A robot's wrist is driven by three shafts coming through the forearm. This housing joins wrist to forearm and holds the three pinions in an oil room. It hangs far out, so mass counts. z = 0 is the forearm's end face, forward positive; mm.

- Forearm end: 250 in diameter, centring bore 212 × 7 deep, twelve M10 threads on a 230 circle.
- Front, z = 200: reducer case, flange 250, body 210 reaching back to z = 155, an O-ring of 3 mm cord round it at z = 188, with holes to match those threads and three M8 holes between them.
- Three pinions, 44 over the tips, lie 80 off the axis at 35°, 145° and 270°. Each has two bearings 47 outside and 12 wide, 40 apart, and a seal 47 × 7 at the rear.
- They drive wheels 124 in diameter on the axis, between z = 81 and 149.
- Centre shaft bearing: 42 outside, z = 55 to 67, held from the front by a 1 mm shim and a circlip. The screw in the shaft's end is reached from behind, through a hole that a cap 35 × 7 closes.
- Gauge bracket: on a flat at 0°, 123 off the axis, with two M6 screws at z = 161 and 179.
- Bending at z = 0: 2.1 kN m static.

Quantity: 400 a year.

I make it a cup: a thick floor for the pinions and a plain wall round the wheels. Sand-cast A356 keeps it light, and 400 a year pays for a pattern but not for a die.

The wall is 250 mm outside and 210 inside, the same bore as the reducer's body, so one cut serves both. The pinions' tips clear it by 3 mm. Bending stresses it to about 3 MPa. What sets its 20 mm is the bolting: twelve long M10 screws run from the reducer through the wall into the forearm, in 11 mm holes with 4.5 mm of metal on either side.

The mouth of the bore is a cone of 20° to the axis, 3 mm long. The O-ring on the reducer's body stands 0.7 mm proud, and a plain 1 mm chamfer at 45° can cut it as it enters. The cone opens 1.1 mm a side, so the ring meets its slope and not its edge, and it still leaves 3.4 mm of metal beside the screw holes.

The floor is 79 mm deep where each pinion's two bearings sit in one straight bore. Between these bosses it is cored out 50 mm deep, which leaves 29 mm and avoids a heavy lump that would shrink badly. All the recess's walls have 2° of draft, since the sand would tear on straight ones. Over the full depth they lean 1.7 mm into the recess, so bosses and wall only gain metal.

Three M8 threads in the front face hold the wrist closed while it is off the forearm. Two threaded holes in the side take taper plugs for the oil, which seal in the thread and need no flat on the round wall.

CAD program (CadQuery, mm):

```python
"""Wrist housing. The origin is the wrist's centre, 625 in front of the forearm's end face: z = -625 here is z = 0 in the brief. y points up."""

import math
import cadquery as cq

PITCH = {6: 1, 8: 1.25}
CLEARANCE = {10: 11}
JIG_POINT = 118
LEAD_IN = 1  # chamfer at the mouth of a seat
BODY_PLAY = 0.12
SNUG = 0.012
RING_LEAD_IN, RING_LEAD_ANGLE = 3, 20  # the cone on which an O-ring enters a bore: its length, and its angle to the axis


def polar(radius, angle):
    return radius * math.cos(math.radians(angle)), radius * math.sin(math.radians(angle))


def circle_of(count, radius, start=0):
    return [polar(radius, start + 360 * k / count) for k in range(count)]


def turned(profile):
    """The solid of a closed (radius, height) profile about z."""
    return cq.Workplane("XZ").polyline(profile).close().revolve(360, (0, 0, 0), (0, 1, 0))


def at_spots(tool, workplane, spots):
    """Copies of a tool at points of a workplane, its z along the normal."""
    return workplane.pushPoints(spots).eachpoint(lambda place: tool.val().moved(place), True)


def tapped(size, depth):
    """The tool of a blind tapped hole, with its mouth at z = 0."""
    core, drilled = (size - PITCH[size]) / 2, depth + 3 * PITCH[size]
    return turned([
        (0, 0), (size / 2, 0), (size / 2, -depth), (core, -depth), (core, -drilled),
        (0, -drilled - core / math.tan(math.radians(JIG_POINT / 2))),
    ])


BORE_CLIPS = {42: (44.5, 1.75, 36), 47: (49.5, 1.75, 41)}  # DIN 472 by bore: groove, thickness, inside
SHIM = 1


def bore_clip_groove(bore_d, z, way):
    root, thickness, _ = BORE_CLIPS[bore_d]
    return root, *sorted((z, z + way * (thickness + 0.15)))


A4_BODY, A4_FLANGE_TO = 210, 40
A4_CASE_SCREWS = (12, 115, 10, 15)  # count, radius, size, first angle
BEARINGS = {"6004": (20, 42, 12), "6005": (25, 47, 12)}  # bore, outside, width
OIL_PLUG = 16  # thread

HOUSING_BACK = -625
ARM_TUBE, ARM_BORE = 250, 212
WRIST_WHEEL_RADIUS, WRIST_PINION_RADIUS = 60, 20
DRIVE_ANGLES = {"A4": 145, "A5": 35, "A6": -90}
DRIVE_SPOTS = [polar(WRIST_WHEEL_RADIUS + WRIST_PINION_RADIUS, angle) for angle in DRIVE_ANGLES.values()]
A4_FACE = -385
HOUSING_FRONT, HOUSING_FLOOR = A4_FACE - A4_FLANGE_TO, -551
CENTRE_CLIP_Z, END_CAP, CAP_BOSS, CAP_BOSS_Z = HOUSING_FLOOR - 6, 35, 56, HOUSING_FLOOR - 42
CENTRE_BEARING_Z = CENTRE_CLIP_Z - SHIM - BEARINGS["6004"][2]
CENTRE_GROOVE = bore_clip_groove(BEARINGS["6004"][1], CENTRE_CLIP_Z, 1)
PINION_BEARING_Z, PINION_SPACER_LENGTH = HOUSING_FLOOR - 3, 40  # each pinion runs in two bearings, so far apart
PINION_CLIP_Z = PINION_BEARING_Z - 2 * BEARINGS["6005"][2] - PINION_SPACER_LENGTH
HOUSING_GROOVE = bore_clip_groove(BEARINGS["6005"][1], PINION_CLIP_Z, -1)
HOUSING_RECESS, PINION_BOSS, RECESS_DEPTH = 184, 70, 50  # cored out between the pinions' bosses; the diameters are those at the mouth
RECESS_DRAFT = 2  # degrees, on all its walls
HOLDING_SPOTS = circle_of(3, A4_CASE_SCREWS[1], 60)  # three screws keep the wrist one closed unit while it is off the forearm
BRACKET_FLAT = ARM_TUBE / 2 - 2
BRACKET_FROM = -472


def recess_level(depth):
    """The recess's outline at a depth from its mouth."""
    lean = depth * math.tan(math.radians(RECESS_DRAFT))
    return (
        cq.Sketch()
        .circle(HOUSING_RECESS / 2 - lean)
        .push(DRIVE_SPOTS)
        .circle(PINION_BOSS / 2 + lean, mode="s")
        .reset()
        .clean()
        .vertices()
        .fillet(8 - lean)
        .reset()
        .moved(cq.Location((0, 0, HOUSING_BACK - 5 + depth)))
    )


def housing_recess():
    recess = (
        cq.Workplane("XY")
        .placeSketch(recess_level(0), recess_level(RECESS_DEPTH))  # its outline at the mouth, and at the floor
        .loft(ruled=True)
        .faces(">Z").edges().fillet(4)
    )
    top = CAP_BOSS_Z + RECESS_DEPTH
    cap_boss = turned([
        (0, CAP_BOSS_Z), (CAP_BOSS / 2, CAP_BOSS_Z),
        (CAP_BOSS / 2 + RECESS_DEPTH * math.tan(math.radians(RECESS_DRAFT)), top), (0, top),
    ])
    return recess.cut(cap_boss)


# The turned body, with the O-ring's lead-in and the centre bearing's clip groove
spigot = (ARM_BORE - BODY_PLAY) / 2
centre_bore = (BEARINGS["6004"][1] - SNUG) / 2
flare = RING_LEAD_IN * math.tan(math.radians(RING_LEAD_ANGLE))
groove, groove_z0, groove_z1 = CENTRE_GROOVE
housing = turned([
    (0, HOUSING_BACK - 5),
    (spigot - 1, HOUSING_BACK - 5),
    (spigot, HOUSING_BACK - 4),
    (spigot, HOUSING_BACK),
    (ARM_TUBE / 2, HOUSING_BACK),
    (ARM_TUBE / 2, HOUSING_FRONT - 1),
    (ARM_TUBE / 2 - 1, HOUSING_FRONT),
    (A4_BODY / 2 + flare, HOUSING_FRONT),
    (A4_BODY / 2, HOUSING_FRONT - RING_LEAD_IN),
    (A4_BODY / 2, HOUSING_FLOOR),
    (centre_bore, HOUSING_FLOOR),
    (centre_bore, groove_z1),
    (groove / 2, groove_z1),
    (groove / 2, groove_z0),
    (centre_bore, groove_z0),
    (centre_bore, CENTRE_BEARING_Z),
    (0, CENTRE_BEARING_Z),
])
housing = housing.cut(housing_recess())

# The pinions' bearing seats, with their clip grooves
seat = (BEARINGS["6005"][1] - SNUG) / 2
groove, groove_z0, groove_z1 = HOUSING_GROOVE
pinion_seat = turned([
    (0, HOUSING_BACK - 5),
    (seat + LEAD_IN, HOUSING_BACK - 5),
    (seat, HOUSING_BACK - 5 + LEAD_IN),
    (seat, groove_z0),
    (groove / 2, groove_z0),
    (groove / 2, groove_z1),
    (seat, groove_z1),
    (seat, PINION_BEARING_Z),
    (41 / 2, PINION_BEARING_Z),
    (41 / 2, HOUSING_FLOOR),
    (0, HOUSING_FLOOR),
])
housing = housing.cut(at_spots(pinion_seat, cq.Workplane("XY"), DRIVE_SPOTS))

# The end cap's seat
housing = housing.cut(turned([
    (0, CAP_BOSS_Z),
    (END_CAP / 2 + LEAD_IN, CAP_BOSS_Z),
    (END_CAP / 2, CAP_BOSS_Z + LEAD_IN),
    (END_CAP / 2, CENTRE_BEARING_Z),
    (0, CENTRE_BEARING_Z),
]))

# The bracket's flat
housing = housing.cut(
    cq.Workplane("XY", origin=(BRACKET_FLAT, 0, BRACKET_FROM - 2))
    .box(5, 60, HOUSING_FRONT - BRACKET_FROM + 2, centered=(False, True, False))
)

# The reducer's screws, and the holding screws between them
count, radius, size, start = A4_CASE_SCREWS
front = cq.Workplane("XY", origin=(0, 0, HOUSING_FRONT))
housing = housing.cut(
    front.pushPoints(circle_of(count, radius, start))
    .circle(CLEARANCE[size] / 2)
    .extrude(HOUSING_BACK - HOUSING_FRONT)
)
housing = housing.cut(at_spots(tapped(8, 20), cq.Workplane("XY", origin=(0, 0, HOUSING_FRONT)), HOLDING_SPOTS))

# Plug holes, to fill and to drain
housing = housing.cut(cq.Workplane("YZ", origin=(ARM_TUBE / 2, 0, -510)).circle(OIL_PLUG / 2).extrude(-21))
housing = housing.cut(cq.Workplane("XZ", origin=(0, -ARM_TUBE / 2, -535)).circle(OIL_PLUG / 2).extrude(-21))

# The bracket's screws
housing = housing.cut(at_spots(
    tapped(6, 10.5),
    cq.Workplane("YZ", origin=(BRACKET_FLAT, 0, 0)),
    [(0, BRACKET_FROM + 8), (0, BRACKET_FROM + 26)],
))

result = housing
```
